A hand-lifted laboratory head is locked at chosen heights by a pin on its sleeve. This part, on the fixed post, gives the pin its locking places.

- Datum: the pin's axis at the lowest position, on the post's front face; x right, z up, distances forward from that face.
- Lift: 110 mm, in steps of 15 mm or finer.
- Pin: 8 mm head behind a 5 mm neck. Locked, the head's full diameter lies 0 to 2.5 mm in front of the face. Pressed 4 mm back, the head lies behind the face, and the neck spans from there to 4 mm in front. The pin enters from the top at assembly.
- Post: M4 threads at x = ±11.5, z = −9 and 119. A groove 10 mm wide takes the pressed head.
- A guide passes over the part with a notch 35 mm wide and 6 mm deep.
- Load: 140 N down (80 N of raised parts, 60 N from a hand, gas spring failed).
- Solvent vapour.
- 2,000 a year.

The pin's head has to be held at many heights, yet pass freely once it is pressed back. A row of round holes joined by a slot does both. The 8.4 mm holes take the head, and the 5.8 mm slot passes the neck but not the head.

Twelve holes at 10 mm pitch cover the 110 mm lift, finer than the 15 mm asked. Between two holes a tooth 3.9 mm wide remains at each edge of the slot. The head bears on 8 − 5.8 = 2.2 mm of width and 2.5 mm of depth, so 140 N gives about 25 MPa, little for stainless steel.

The 3 mm sheet fits inside the neck's length with 1 mm left in front. At 34 mm wide it passes the guide's notch. The slot is open at the top, since the pin could not otherwise get in. All of this is a flat outline, so it is laser-cut, then tumbled to take the burrs off the edges that the pin runs along.

The model, in build123d:

```python
"""Rack, drawn flat about the brief's datum: y here is the brief's z (up), and z runs forward from the post's face."""

from build123d import *

LIFT = 110
PIN_D = 8
PIN_NECK = 5
RACK_W, RACK_T, RACK_PITCH, RACK_END = 34, 3, 10, 16
RACK_SCREWS = [(x, z) for x in (-11.5, 11.5) for z in (-9, LIFT + 9)]
CUT = Mode.SUBTRACT

with BuildPart() as rack:
    with BuildSketch():
        with Locations((0, LIFT / 2)):
            RectangleRounded(RACK_W, LIFT + 2 * RACK_END, 2)
            with Locations((0, RACK_END)):  # open at the top, where the lock pin goes in
                Rectangle(PIN_NECK + 0.8, LIFT + 2 * RACK_END, mode=CUT)
            with GridLocations(0, RACK_PITCH, 1, LIFT // RACK_PITCH + 1):
                Circle(PIN_D / 2 + 0.2, mode=CUT)
        with Locations(*RACK_SCREWS):
            Circle(4.5 / 2, mode=CUT)
    extrude(amount=RACK_T)

result = rack.part
```
